Carries and turns the air valve's plate in a throttle body. Positions run along the shaft from the bore's axis, plus toward the gears.

- Bore 75 mm; 9.2 mm holes through both its walls
- Plate: 1.5 mm thick, 75 mm across, slid in sideways after the shaft is fitted; 3.4 mm holes at ±19.5 for M3 x 8 pan-head screws
- Plain bush, 8 mm bore: -51 to -41; a cap closes the housing at -52.5
- Ball bearing 7 x 17 x 5: 47 to 52; it locates the shaft
- Loose spacer, 7.1 mm bore: 52 to 55
- Gear hub, 7.1 mm hole with flats 5.3 apart, parallel to the plate: 55 to 58
- M5 flange nut, 5 high, from 58; a fixed sensor starts at 66
- Load: 353 N across the plate, 2.35 N m from the gear, 88° swing
- Block as little air as possible
- -30 to 120 °C, damp
- 200,000 a year

The 9.2 mm holes cap the diameter, and I use 9 mm. Half of that, less half of a 1.55 mm slit, leaves 3.7 mm of thread for each M3 screw. The opposite half has a flat seat for the head.

The material is C45 bar, turned, with ground journals and black zinc between them. A 20 mm saw cuts the slit from both sides. It is open to 37.6 mm at the centre, enough for the plate's edge, and runs out at 40.5 mm on the surface, just before the bush.

The far journal is 7.98 mm, to run in the bush. At the gear end a shoulder at 47 mm stops the bearing, whose 7.005 mm seat is a light press. The nut then clamps hub, spacer and inner ring against that shoulder. The 5.2 mm flats end at 57.5 mm, half a millimetre inside the hub, so the nut bears on the hub and not on the shaft. A 3.8 mm relief lets the M5 thread run out.

CAD program (FreeCAD, mm):

```python
"""Shaft."""

import FreeCAD as App
import Part
from FreeCAD import Vector

PLATE_SCREW_X = 19.5
PLATE_HOLE = 3.4
SHAFT_D, SLIT, SAW_D, SAW_X, SAW_OFF, SEAT_D, SEAT_H = 9, 1.55, 20, 31, 7.5, 6, 3.4
SHAFT_END = -52
BUSH_X = -41
JOURNAL_D = 7.98
BEARING_X = 47
BEARING_BORE = 7
BEARING_JOURNAL = BEARING_BORE + 0.005
LEAD_IN = 0.3
KEY_X, KEY_FLATS, THREAD_X, RELIEF_D, RELIEF_L, SHAFT_TIP = 54.8, 5.2, 57.5, 3.8, 1.2, 64  # M5

r, far, near = SHAFT_D / 2, JOURNAL_D / 2, BEARING_JOURNAL / 2
points = [Vector(x, y, 0) for x, y in [
    (SHAFT_END, 0), (SHAFT_END, far - 0.5), (SHAFT_END + 0.5, far), (BUSH_X + 0.5, far), (BUSH_X + 0.5, r),
    (BEARING_X, r), (BEARING_X, near), (THREAD_X - LEAD_IN, near), (THREAD_X, near - LEAD_IN),
    (THREAD_X, RELIEF_D / 2), (THREAD_X + RELIEF_L, RELIEF_D / 2), (THREAD_X + RELIEF_L, 2.5),
    (SHAFT_TIP - 0.6, 2.5), (SHAFT_TIP, 1.9), (SHAFT_TIP, 0),
]]
profile = Part.Face(Part.makePolygon(points + points[:1]))
shaft = profile.revolve(Vector(0, 0, 0), Vector(1, 0, 0), 360)

for z in (-KEY_FLATS / 2 - 2, KEY_FLATS / 2):
    flat = Part.makeBox(THREAD_X - KEY_X, SHAFT_D, 2, Vector(KEY_X, -SHAFT_D / 2, z))
    shaft = shaft.cut(flat)

for y in (-SAW_OFF, SAW_OFF):  # the slit, sawn from both sides
    z = -SLIT / 2
    low, high = y - SAW_D / 2, y + SAW_D / 2
    outline = Part.Wire([
        Part.LineSegment(Vector(-SAW_X, low, z), Vector(SAW_X, low, z)).toShape(),
        Part.Arc(Vector(SAW_X, low, z), Vector(SAW_X + SAW_D / 2, y, z), Vector(SAW_X, high, z)).toShape(),
        Part.LineSegment(Vector(SAW_X, high, z), Vector(-SAW_X, high, z)).toShape(),
        Part.Arc(Vector(-SAW_X, high, z), Vector(-SAW_X - SAW_D / 2, y, z), Vector(-SAW_X, low, z)).toShape(),
    ])
    saw = Part.Face(outline).extrude(Vector(0, 0, SLIT))
    shaft = shaft.cut(saw)

for x in (-PLATE_SCREW_X, PLATE_SCREW_X):
    shaft = shaft.cut(Part.makeCylinder(SEAT_D / 2, 2, Vector(x, 0, SEAT_H)))
    shaft = shaft.cut(Part.makeCylinder(PLATE_HOLE / 2, r, Vector(x, 0, 0)))
    shaft = shaft.cut(Part.makeCylinder(3 / 2, SHAFT_D, Vector(x, 0, -SHAFT_D)))

result = shaft.removeSplitter()
Part.show(result)
```
